Each floating axle of a toy truck is held sideways by one flat arm above it. The arm hinges on the chassis at two balls and carries the axle at a third, so the axle can rise and roll.

Put the origin at the axle's ball. The chassis balls are at x = ±22, y = 45 mm, in the same plane. All balls are 7 mm across on 4.6 mm necks that stand within 4° of square to that plane at rest. The bosses behind them come within 3.2 mm of the ball's centre: below the plane at the axle, above it at the chassis. The arm swings 13° up and 4.5° down, and the axle rolls by up to 8°.

Four motor wires, 1.6 mm thick, rise through the plane at y = 32 to 33, x = ±1.25 and ±3.75, and must not be pinched.

The worst load is a child's 90 N pull on a wheel, straight along the axle. Two a truck, 60,000 a year.

The three balls ask for a triangle, and its open middle lets the wires through. The cross bar between the chassis balls starts at y = 42.5, well behind them.

A 90 N sideways pull puts 102 N into each slanting bar (90 / (2 x 22 / 50.1)). The bars are I-sections, 5 mm wide, with a web of 1.4 mm. The slanting ones are 6 mm high; the cross bar carries little and is 4.6 mm high. On about 19 mm² the 102 N is 5 MPa, which is little for the bar that is pulled. The other is pushed, and it sets the height. PA6 that has taken up moisture from the air has a modulus of about 1,000 MPa. At 4.6 mm high, a slanting bar would have a second moment of area of 21 mm⁴ for bending out of the plane. Pinned at its balls, it would buckle at about π² x 1,000 x 21 / 50.1² = 83 N, a fifth short of the 102 N. At 6 mm it has 45 mm⁴ and holds to about 177 N. The bars reach this height only from 6.4 mm off the balls' centres, so that they clear the bosses as the arm swings. The section also keeps the walls thin, so the bars cool without sinks.

PA6 is tough enough to snap over a ball again and again. Each eye is 5 mm thick with a shallow round seat, whose lips are 0.3 mm narrower than the ball. Two flutes part the lips so that they can give, and a cone at both faces leads the ball in and leaves room for the neck when the arm tilts.

Everything is symmetrical about the mid-plane, where the mould parts. The seats strip off their pins, so there are no slides.

CAD program (build123d, mm):

```python
"""Wishbone."""

import math
from build123d import *

DRAFT = 1.5
SIDES = (-1, 1)
BALL_R, EYE_R, EYE_HALF = 3.5, 5.4, 2.5
WISHBONE_L = 45
WISHBONE_X = 22


def tan(degrees):
    return math.tan(math.radians(degrees))


def rect(u0, u1, v0, v1, radius=0):
    return [(u0, v0, radius), (u1, v0, radius), (u1, v1, radius), (u0, v1, radius)]


def inset(corners, by):
    """The outline moved inward, by one distance or by one for each side (side k starts at corner k)."""
    count = len(corners)
    by = by if isinstance(by, list) else [by] * count
    points = [Vector(c[0], c[1]) for c in corners]
    turn = math.copysign(1, sum(points[k - 1].cross(points[k]).Z for k in range(count)))
    ways = [(points[(k + 1) % count] - points[k]).normalized() for k in range(count)]
    moved = []
    for k, corner in enumerate(corners):
        bend = turn * ways[k - 1].cross(ways[k]).Z
        point = points[k] + (ways[k] * by[k - 1] - ways[k - 1] * by[k]) / bend
        radius = corner[2] if len(corner) > 2 else 0
        moved.append((point.X, point.Y, radius and max(radius - math.copysign(1, bend) * min(by[k - 1], by[k], key=abs), 0.3)))
    return moved


def sketch(corners, plane=Plane.XY):
    """A closed outline through corners (u, v) or (u, v, radius)."""
    points, stops = [Vector(c[0], c[1]) for c in corners], []
    for k, (corner, point) in enumerate(zip(corners, points)):
        if len(corner) > 2 and corner[2]:
            back, on = (points[k - 1] - point).normalized(), (points[(k + 1) % len(points)] - point).normalized()
            half = math.radians(back.get_angle(on)) / 2
            leg, sag = corner[2] / math.tan(half), corner[2] / math.sin(half) - corner[2]
            stops.append((point + back * leg, point + (back + on).normalized() * sag, point + on * leg))
        else:
            stops.append((point,))
    edges = []
    for stop, following in zip(stops, stops[1:] + stops[:1]):
        edges += [Edge.make_three_point_arc(*stop)] if len(stop) == 3 else []
        edges.append(Edge.make_line(stop[-1], following[0]))
    return Face(Wire(edges)).moved(plane.location)


def stack(levels, plane=Plane.XY, mode=Mode.ADD):
    """A ruled loft through (level, outline) pairs."""
    loft([sketch(corners, plane.offset(level)) for level, corners in levels], ruled=True, mode=mode)


def pad(corners, start, end, draft=DRAFT, plane=Plane.XY, mode=Mode.ADD, true_at=None):
    """A drafted extrusion that narrows from start to end; the outline holds at true_at, or at start."""
    slope, true_at = math.copysign(1, end - start) * tan(draft), start if true_at is None else true_at
    stack([(level, inset(corners, (level - true_at) * slope)) for level in (start, end)], plane, mode)


def turned(profile, plane=Plane.XY, mode=Mode.ADD):
    """A profile of (radius, z) revolved about the plane's z."""
    section = Plane(plane.origin, plane.x_dir, -plane.y_dir)
    revolve(sketch(profile, section), Axis(plane.origin, plane.z_dir), mode=mode)


def upright(x, y, z=0):
    return Plane((x, y, z))


def eye(plane):
    turned([(0, -EYE_HALF), (EYE_R - 0.2, -EYE_HALF, 0.5), (EYE_R, 0), (EYE_R - 0.2, EYE_HALF, 0.5), (0, EYE_HALF)], plane)


def ball_seat(plane):
    """A shallow spherical seat, which the ball snaps into through a lead-in cone."""
    r, lip = BALL_R + 0.06, 1.2
    mouth = math.sqrt(r * r - lip * lip)
    with BuildSketch(Plane(plane.origin, plane.x_dir, -plane.y_dir)) as seat:
        with BuildLine():
            Polyline((mouth, lip), (BALL_R + 0.6, EYE_HALF + 0.3), (0, EYE_HALF + 0.3), (0, -EYE_HALF - 0.3), (BALL_R + 0.6, -EYE_HALF - 0.3),
                     (mouth, -lip))
            ThreePointArc((mouth, -lip), (r, 0), (mouth, lip))
        make_face()
    revolve(seat.sketch, Axis(plane.origin, plane.z_dir), mode=Mode.SUBTRACT)


def bar(start, end, width=5, high=4.6):
    """A shank of I section between two eyes; a higher one is raised only where it is clear of them."""
    way = Vector(*end) - Vector(*start)
    plane = Plane(start, way, (0, 0, 1))
    for up in SIDES:
        pad(rect(0, way.length, -width / 2, width / 2), 0, up * 2.3, 4, plane)
        if high > 4.6:
            pad(rect(EYE_R + 1, way.length - EYE_R - 1, -width / 2, width / 2), up * 2.3, up * high / 2, 4, plane, true_at=0)
        pad(rect(EYE_R + 2, way.length - EYE_R - 2, -width / 2 + 1.3, width / 2 - 1.3, 0.8), up * (high / 2 + 0.3), up * 0.7, 5, plane,
            Mode.SUBTRACT)


apex, roots = (0, 0, 0), [(side * WISHBONE_X, WISHBONE_L, 0) for side in SIDES]
with BuildPart() as wishbone:
    for root in roots:  # a sideways pull pushes one of these, which has to be this high not to buckle
        bar(apex, root, high=6)
    bar(*roots)
    for centre, turn in zip((apex, *roots), (0, 45, -45)):
        eye(upright(*centre))
        ball_seat(upright(*centre))
        with Locations(Pos(centre) * Rot(0, 0, turn)):  # two flutes part the lips, so that they give
            Box(2 * BALL_R + 0.3, 1.8, 6, mode=Mode.SUBTRACT)

result = wishbone.part
```
